This housing closes a regulator's underside, clamps its diaphragm and holds the load spring. Depths run down from the body's flat shoulder.

- **Body:** 62 mm across, with a spigot from 1.25 to 9.5 mm. Its thread is 55 x 2, right-handed, square: crest 54.8, root 53, groove 1.25 wide. The body is cleared to 66.8 mm around the housing.
- **Clamped on the spigot's end:** rubber 1.6 mm thick when squeezed and a 0.5 mm ring, both 53 across, open over 44.
- **Plate:** 34 mm skirt ending at 20.6 mm; stop it after 1 mm of sinking.
- **Spring seat:** 28.4 mm across, travelling between 51.4 and 39.7 mm.
- **Screw bush:** 15 mm press fit, 10.5 long below a 19 x 2 flange whose underside lies at 56.9 mm. It pulls down with 680 N, or 880 N under excess pressure.
- **Knob:** its skirt, 36.6 mm inside, turns round the lower part from 36 mm down.

Gas can push with 1.5 kN. The inside stays at outside air pressure. It is tightened by spanner. 20,000 a year.

A deep cup with steps, notches and vents suits die casting, so this is zinc, painted black, with 3 mm walls round the spring and 1° of draft inside. Only the rim face, thread, pilot, ledge and bush bore are machined.

The thread's 1.1 mm ridge carries 1.5 kN at 8 MPa even on a single turn. Beyond its relief, a 53.2 mm pilot centres rubber and ring on a ledge at 11.6 mm. Below the ledge the 44 mm bore narrows at 45°; the plate's 34 mm skirt meets that cone after sinking 1 mm.

The neck is 36 mm outside, inside the knob's skirt, and 30 mm inside, tapering to guide the spring seat. The floor at 56.9 mm takes the bush's flange, and a 6 mm boss below lengthens the press fit. Two 2 mm vents, hidden under the knob, keep the inside at air pressure. Eight notches, 9 mm wide and open along the die's pull, take a spanner.

CAD program (FreeCAD, mm):

```python
"""Bonnet."""

import FreeCAD as App
import Part
from FreeCAD import Vector
from math import radians, sin, tan

BELL_M, BELL_PITCH, BELL_TURNS, BELL_ROOT, BELL_GROOVE, BELL_PLAY, BONNET_GROOVE, FLANK_GAP = 55, 2, 5, 53, 1.25, 0.2, 0.9, 0.02
LEAD = 0.7
BELL_D = 62
BELL_SHOULDER = -15.5
BELL_FACE = -25
CHAMBER_D = 44
DIAPHRAGM_D = 53
SQUEEZED = 1.6
SLIP_T = 0.5
PLATE_T = 2.5
LOAD_SPRING = dict(wire=4, outer=25, active_coils=3.5, free_length=36, fitted_length=35.8)  # 80 N/mm, ends ground: 5.4 bar at the stop
BUTTON_T = 2
DIMPLE_H = 3
TIP_L = 3.5
STOP_T = 3
BUSH_D = 15
FLANGE_T = 2
DIAPHRAGM_Z = BELL_FACE - SQUEEZED
PLATE_Z = DIAPHRAGM_Z - PLATE_T
BUTTON_Z = PLATE_Z - LOAD_SPRING["fitted_length"]
TIP_Z = BUTTON_Z - BUTTON_T + DIMPLE_H
BUSH_Z = TIP_Z - TIP_L - STOP_T
BONNET_RIM, BONNET_CONE, NECK_D, BONNET_WALL, DRAFT = 13, 24.5, 36, 3, 1
NOTCHES, NOTCH_W, NOTCH_DEEP, NOTCH_TOP, BONNET_TURN = 8, 9, 1.6, 2.5, 27
BONNET_BOSS_D, BONNET_BOSS_L, VENT_D, VENT_R = 21, 6, 2, 12.5
BONNET_MINOR, BONNET_NECK, BONNET_NECK_W, PILOT_L = DIAPHRAGM_D + BELL_PLAY, 55.2, 2, 1.6  # the pilot under the thread's relief centres diaphragm and slip ring
CAST_STOCK, BONNET_STEP = 0.4, 5  # the step lies between the ledge and a 45 degree cone
BONNET_LEDGE = BELL_SHOULDER - DIAPHRAGM_Z + SLIP_T
BONNET_START = FLANK_GAP - BELL_GROOVE + BELL_PITCH * ((BONNET_TURN - 180) / 360 - 3)  # tightened, its loaded flank lies on the bell's
BONNET_FLOOR = BELL_SHOULDER - BUSH_Z + FLANGE_T


def rod(d, z0, z1):
    return Part.makeCylinder(d / 2, z1 - z0, Vector(0, 0, z0))


def rounded(corners):
    """A closed wire through corners of (point, radius)."""
    bends = []
    for i, (p, r) in enumerate(corners):
        if not r:
            bends.append((p,))
            continue
        a = (corners[i - 1][0] - p).normalize()
        b = (corners[(i + 1) % len(corners)][0] - p).normalize()
        half = a.getAngle(b) / 2
        reach = r / tan(half)
        middle = p + (a + b).normalize() * (r / sin(half) - r)
        bends.append((p + a * reach, middle, p + b * reach))
    edges = []
    for i, bend in enumerate(bends):
        edges.append(Part.LineSegment(bends[i - 1][-1], bend[0]).toShape())
        if len(bend) == 3:
            edges.append(Part.Arc(*bend).toShape())
    return Part.Wire(edges)


def spun(*corners):
    """A solid of revolution through (diameter, z) or (diameter, z, radius)."""
    half = rounded([(Vector(d / 2, 0, z), r[0] if r else 0) for d, z, *r in corners])
    return Part.Face(half).revolve(Vector(0, 0, 0), Vector(0, 0, 1), 360)


def lean(length, angle=DRAFT):
    """What draft takes off a diameter over this length."""
    return 2 * length * tan(radians(angle))


def helical_groove(body, inner, outer, width, top):
    """Cuts the bonnet's right-handed thread; the groove's upper flank starts at this height."""
    profile = Part.makePolygon([
        Vector(inner / 2, 0, -width),
        Vector(outer / 2, 0, -width),
        Vector(outer / 2, 0, 0),
        Vector(inner / 2, 0, 0),
        Vector(inner / 2, 0, -width),
    ])
    helix = Part.Wire(Part.makeHelix(BELL_PITCH, BELL_PITCH, inner / 2))
    turn = helix.makePipeShell([profile], True, True)
    for k in range(BELL_TURNS):
        body = body.cut(turn.translated(Vector(0, 0, top + k * BELL_PITCH)))
    return body


def notch_outline(depth):
    """The spanner notch's outline at this depth below its top."""
    grow = lean(depth) / 2
    x0 = BELL_D / 2 - NOTCH_DEEP - grow
    x1 = BELL_D / 2 - NOTCH_DEEP + 6 + grow
    y, z, r = NOTCH_W / 2 + grow, -NOTCH_TOP - depth, 0.8 + grow
    return rounded([(Vector(x0, -y, z), r), (Vector(x1, -y, z), r), (Vector(x1, y, z), r), (Vector(x0, y, z), r)])


def bonnet_casting():
    end, room, cone = BONNET_FLOOR + BONNET_WALL, NECK_D - 2 * BONNET_WALL, -BONNET_LEDGE - BONNET_STEP
    thread, seat = BONNET_MINOR - 2 * CAST_STOCK, BUSH_D - 2 * CAST_STOCK
    casting = spun(
        (thread, CAST_STOCK),
        (BELL_D, CAST_STOCK),
        (BELL_D - lean(BONNET_RIM), -BONNET_RIM, 2),
        (NECK_D, -BONNET_CONE, 1),
        (NECK_D - lean(end - BONNET_CONE, DRAFT / 2), -end, 2),
        (BONNET_BOSS_D + lean(BONNET_BOSS_L), -end, 0.5),
        (BONNET_BOSS_D, -end - BONNET_BOSS_L),
        (seat - lean(BONNET_WALL + BONNET_BOSS_L), -end - BONNET_BOSS_L),
        (seat, -BONNET_FLOOR),
        (room - lean(end - BONNET_CONE), -BONNET_FLOOR, 0.8),
        (room, cone - (CHAMBER_D - room) / 2, 3),
        (CHAMBER_D, cone, 2),
        (CHAMBER_D + lean(BONNET_STEP), CAST_STOCK - BONNET_LEDGE),
        (thread - lean(BONNET_LEDGE), CAST_STOCK - BONNET_LEDGE, 0.5),
    )

    # spanner notches
    notch = Part.makeLoft([notch_outline(0), notch_outline(BONNET_RIM + 2)], True, True)
    for k in range(NOTCHES):
        casting = casting.cut(notch.rotated(Vector(0, 0, 0), Vector(0, 0, 1), k * 360 / NOTCHES))

    # vents under the knob
    vent = Part.makeCone(
        VENT_D / 2, (VENT_D + lean(BONNET_WALL, 2)) / 2, BONNET_WALL, Vector(VENT_R, 0, -end), Vector(0, 0, 1)
    )
    return casting.cut(vent).cut(vent.rotated(Vector(0, 0, 0), Vector(0, 0, 1), 180))


bonnet = (
    bonnet_casting()
    .cut(rod(BELL_D + 1, 0, 1))
    .cut(rod(BONNET_MINOR, -BONNET_LEDGE, 0))
    .cut(Part.makeCone(BONNET_MINOR / 2, BONNET_MINOR / 2 + LEAD, LEAD, Vector(0, 0, -LEAD)))
    .cut(rod(BONNET_NECK, PILOT_L - BONNET_LEDGE, PILOT_L + BONNET_NECK_W - BONNET_LEDGE))
    .cut(rod(BUSH_D, -2 * BONNET_FLOOR, -BONNET_LEDGE))
)
bonnet = helical_groove(bonnet, BELL_ROOT - 1, BELL_M, BONNET_GROOVE, BONNET_START)

result = bonnet
Part.show(result)
```
